We need a bearer that keeps a foam cutter's table flat; 100 a year.

Heights are from the bench, depths from the table's front edge. The table is a 15 mm wood-fibre board, 1380 x 310 mm, with its underside at 87 mm. It rests on the bearer, whose middle lies 149 mm back. The table weighs 4.8 kg and carries up to 42 N of foam, spread along its length. Sag must stay under 1 mm.

At each end stands a 3 mm mild steel side plate. Two screws through each plate hold the table's end. The plates' outer faces are 1388 mm apart. At this depth each plate is solid from 20 to 102 mm high, and can be cut out to suit the bearer. The bearer also ties the two plates together at the front of the frame. It works indoors, among foam crumbs.

About 90 N lies spread over a 1388 mm span, and the sag limit is 1 mm. Stiffness therefore decides the section.

I take 60 x 30 mm mild steel tube with a 2 mm wall and lay it flat, so that the table gets a flat seat 52 mm wide between the rounded corners. In that position I = 51,000 mm⁴. With the tube's own 36 N added, 5WL³/384EI gives 0.4 mm, even if the ends turn freely.

Laid flat, it fills the height from 57 to 87 mm, well inside the solid part of the plates. It passes through both plates and is welded to them. At 1392 mm long it stands 2 mm proud at each end, which leaves an edge for the weld.

The piece is only sawn to length. It needs no holes, because the table just rests on it. It is powder coated together with the frame after welding.

The model, in CadQuery:

```python
"""Table bearer, along x from its middle. Its top is on z = 0, 87 mm above the bench; y = 0 lies 149 mm behind the table's front edge."""

import cadquery as cq

TUBE_W, TUBE_D, TUBE_R = 60, 30, 4
TUBE_WALL = 2
BEARER_L = 1392
start = -BEARER_L / 2

outer = cq.Sketch().rect(TUBE_W, TUBE_D).vertices().fillet(TUBE_R)
inner = (
    cq.Sketch()
    .rect(TUBE_W - 2 * TUBE_WALL, TUBE_D - 2 * TUBE_WALL)
    .vertices()
    .fillet(TUBE_R - TUBE_WALL)
)

bar = cq.Workplane("YZ", origin=(start, 0, -TUBE_D / 2)).placeSketch(outer).extrude(BEARER_L)
bore = cq.Workplane("YZ", origin=(start, 0, -TUBE_D / 2)).placeSketch(inner).extrude(BEARER_L)

result = bar.cut(bore)
```
